- Carries computer, router, speaker, camera and, from its underside at y −282 to −257, the battery tray's front end (about 50 N) in a mobile robot's welded steel frame.
- Datum: x from the centreline, y from the wheel axle, front negative. Top face 131.35 mm above ground.
- Joins a cross wall at y −143, side walls standing at x ±169.5 to ±172.5, and castor pads that fill the corners outside x ±131 ahead of y −228.
- Each front castor lifts its pad at y −290 with up to about 930 N, a quarter of the loaded robot's 380 kg, if the drive wheels bear none of it. When the robot reverses, the castor's wheel swings to 25 mm ahead of that point. A top ring joins the side walls 69 mm above the shelf, middle to middle.
- The battery, within x ±88 and behind y −275, lies 5.7 mm below the shelf's underside.
- M4 points: computer (−43, −178), (−113, −178), (−113, −306); router (96, −194), (96, −306); speaker (30, −153), (30, −215).
- M5 points: camera bracket (±20, −346), tray pillars (±100, −158).
- The fanless 25 W computer, 100 × 116 at (−78, −242), needs air from below. The speaker at (30, −184) sounds downward through 42 mm.
- The camera, 90 wide, has its back at y −365 and its top 1.2 mm above the shelf's underside. Its cable comes up near x 30.
- A plastic skirt, inside at y −390.5 near x ±65, needs backing against knocks.
- 300 a year.

What hangs on the shelf is light, the battery tray's 50 N being the most. The front castors load it more: each lifts its pad with up to 930 N, in reverse from a wheel 172 mm ahead of the cross wall, which makes 160 N m. Shelf and top ring, 69 mm apart, take that as a pull and a push of 2.3 kN along each side wall. Over a strip of shelf 30 mm wide that is 26 MPa, against S235's 235 MPa. So 3.04 mm S235 with threads cut straight into it is enough. M4 gets four turns and M5 nearly four, and no loose nuts are needed. Through a unit's 2.5 mm flange an M4 × 8 screw stands out 2.5 mm below, clear of the battery; an M4 × 12 would reach it. The plate is laser-cut, tapped, and coated with the frame, its threads plugged.

Behind y −228 it is 353 mm wide and passes under both side walls. Ahead of that it narrows to 262 mm between the castor pads. The front edge stops at y −355, 10 mm behind the camera, because the camera stands higher than the shelf's underside.

Two noses 20 mm wide run on to y −389, outside the camera. They end about 1.5 mm behind the skirt and catch it when something hits the front.

A 68 × 96 mm window lets air up to the computer, and a 42 mm hole lets the speaker sound through. Over half of that window and all of the speaker's hole lie above the battery, so there air and sound pass through the 5.7 mm gap. The battery tray's front end, against the shelf's underside, closes a sixth of the window; about two fifths is open straight down. The camera's cable rises through a 70 × 96 mm window.

The part in FreeCAD (millimetres):

```python
"""Front shelf. z = 0 is its underside, 128.31 mm above ground; x and y are the robot's."""

import FreeCAD as App
import Part
from FreeCAD import Vector

WALL_T = 3.04
SIDES = (1, -1)


def both(*points):
    """Each point on the left and on the right."""
    return [(side * x, y) for x, y in points for side in (SIDES if x else (1,))]


def grid(dx, dy, x=0, y=0):
    """The corners of a dx by dy pattern about (x, y)."""
    return [(x + i * dx / 2, y + j * dy / 2) for i in (SIDES if dx else (0,)) for j in (SIDES if dy else (0,))]


FRONT_HEAD = (135.5, -115)
BAY_HALF = 169.5
POST = 50
WALL_OUT = BAY_HALF + WALL_T
FRONT_POST = (BAY_HALF - POST / 2, FRONT_HEAD[1])
BAY_FRONT = FRONT_POST[1] - POST / 2
NOSE_W = 20
FRONT_NOSE = (65, -389)
PAD_CORNER = (131, -228)
TRAY_PILLARS = both((100, -158), (100, 205))
COMPUTER_AT = (-78, -242)
COMPUTER_HOLES = [*both((35, 64)), (-35, -64)]
ROUTER_AT = (96, -250)
ROUTER_HOLES = grid(0, 112)
SPEAKER_AT = (30, -184)
SPEAKER_HOLES = grid(0, 62)
CAMERA_BACK = -365
CAMERA_SCREWS = both((20, -346))


def shifted(at, points):
    return [(at[0] + x, at[1] + y) for x, y in points]


FRONT_UNIT_SCREWS = shifted(COMPUTER_AT, COMPUTER_HOLES) + shifted(ROUTER_AT, ROUTER_HOLES) + shifted(SPEAKER_AT, SPEAKER_HOLES)


def round_corners(shape, radius):
    """Fillet all the upright edges."""
    return shape.makeFillet(radius, [e for e in shape.Edges if e.BoundBox.ZLength > WALL_T / 2])


def patch(x0, y0, x1, y1, radius=0):
    """A plate between its low and high corners."""
    plate = Part.makeBox(x1 - x0, y1 - y0, WALL_T, Vector(x0, y0, 0))
    return round_corners(plate, radius) if radius else plate


def noses(tip):
    return [patch(x - NOSE_W / 2, y, x + NOSE_W / 2, y + 50, 4) for x, y in both(tip)]


def holes(points, radius):
    return [Part.makeCylinder(radius, WALL_T, Vector(x, y, 0)) for x, y in points]


shelf = patch(-WALL_OUT - 4, PAD_CORNER[1], WALL_OUT + 4, BAY_FRONT - WALL_T)
shelf = shelf.fuse(patch(-PAD_CORNER[0], CAMERA_BACK + 10, *PAD_CORNER)).removeSplitter()
shelf = round_corners(shelf, 4)
shelf = shelf.multiFuse(noses(FRONT_NOSE)).removeSplitter()

x, y = COMPUTER_AT
cuts = [
    patch(x - 68 / 2, y - 96 / 2, x + 68 / 2, y + 96 / 2, 12),  # air for the computer
    patch(-15, -328, 55, -232, 12),  # way for the camera's cable
]
cuts += holes([SPEAKER_AT], 42 / 2)
cuts += holes(CAMERA_SCREWS + TRAY_PILLARS[:2], 5 / 2)
cuts += holes(FRONT_UNIT_SCREWS, 4 / 2)

result = shelf.cut(cuts)
Part.show(result)
```
